Two of these form the sides of a channel in which a hand-moved interlock bar slides; 2,000 a year.
- Datum: midway between two M5 studs, which stand at x ±11. The stud line is y = 0.
- The bar is 26 wide and 2.5 thick, powder coated. Centred in the channel, its near edge lies at y -9. It must slide freely after coating, with at most 0.5 total side play.
- A plate below and a cover above are clamped over the studs by nuts. Both extend from x -38.5 to 19.5 and up to y 9. The clamping must not grip the bar.
- A hand may push with 100 N on the bar, square to its edge, at x -75.5 or x 40.5.
- Same piece on both sides of the bar, turned over.
- Indoors, dry.

This piece sets two clearances, so its thickness and one edge matter. I cut it from 3 mm DC01: 0.5 more than the bar, which stays free however hard the nuts are tightened.

The guiding edge is at y -8.65, which is 0.35 from the bar. Powder at 0.08 on both edges leaves 0.19 a side, 0.38 in all. The stud holes let the spacer shift by 0.25, so it is set to a gauge before the nuts are tightened.

The length is 54, nearly all of the plates' 58, because a long guide lowers the reaction. Between its 3 mm corners 48 mm of straight edge remains. A push of 100 N at x -75.5 acts 42 beyond that edge's end, so the near end takes 100 x 90 / 48 = 188 N. Clamped between the plates by two studs in 5.5 holes, the spacer holds that easily.

It is flat and has no handed features, so one laser-cut piece serves both sides. It is tumbled to take off the burr and then powder coated.

The model, in OpenSCAD:

```openscad
// Guide spacer. Guides an edge of the slider and keeps the nuts from clamping it

$fn = 96;

FLANGE_CORNER = 3;
GUIDE_X = -9.5;
GUIDE_STUD_PITCH = [22, 44];
SLIDER_WIDTH = 26;
SLIDER_PLAY = 0.35;  // a side, before coating
SPACER_LENGTH = 54;
SPACER_WIDTH = 15.5;
SPACER_THICK = 3;
CLEAR_5 = 5.5;

module spacer() {
    linear_extrude(SPACER_THICK, center = true)
        difference() {
            translate([GUIDE_X - SPACER_LENGTH / 2, SLIDER_WIDTH / 2 + SLIDER_PLAY - GUIDE_STUD_PITCH[1] / 2])
                offset(r = FLANGE_CORNER)
                    offset(delta = -FLANGE_CORNER)
                        square([SPACER_LENGTH, SPACER_WIDTH]);
            for (x = [-1, 1] * GUIDE_STUD_PITCH[0] / 2)
                translate([x, 0])
                    circle(d = CLEAR_5);
        }
}

spacer();
```
